- Seals the joint between a motor box and its cover, 2.5 m down in chlorinated pool water.
- Groove in the box's rim: 3.6 mm wide and 2.3 mm deep. Its centre line is a rectangle of 224 by 88 mm with 9 mm corner radii.
- The cover is flat and comes down hard on the rim. Screws stand outside the groove, up to 48 mm apart.
- Both parts are glass-filled PP mouldings, so expect slight waviness.
- The box is opened for repair and should close again on the same seal.
- Volume: 20,000 a year.

Since the cover closes on the rim, the groove's depth alone sets the squeeze. At 3 mm high in a 2.3 mm groove, the gasket is compressed by 0.7 mm, or 23%. That leaves something in hand for wavy mouldings between the screws.

Rubber does not shrink in volume, so it needs room to spread sideways. A width of 2.3 mm gives a section of 6.9 mm² in a groove of 8.3 mm², about 83% full, and the cover can still close.

I mould it as one endless ring in the groove's own shape. A cord cut to length would have a joint that could leak, and would have to be coaxed round the 9 mm corners. EPDM stands chlorinated water and recovers after opening. The mould parts at half the height, so the flash lies on the sides and not on the two sealing faces.

The model, in CadQuery:

```python
"""Box gasket."""

import cadquery as cq

BOX_LEFT = -124
BOX_RIGHT = 100
BOX_Y = 44
GASKET_HEIGHT = 3


def box_plan(height, grow):
    return (
        cq.Workplane("XY")
        .center((BOX_LEFT + BOX_RIGHT) / 2, 0)
        .rect(BOX_RIGHT - BOX_LEFT + 2 * grow, 2 * (BOX_Y + grow))
        .extrude(height)
        .edges("|Z")
        .fillet(9 + grow)
    )


def box_ring(height, half_width):
    """A ring along the line of the motor box's gasket."""
    return box_plan(height, half_width).cut(box_plan(height, -half_width))


gasket = box_ring(GASKET_HEIGHT, 1.15)

result = gasket
```
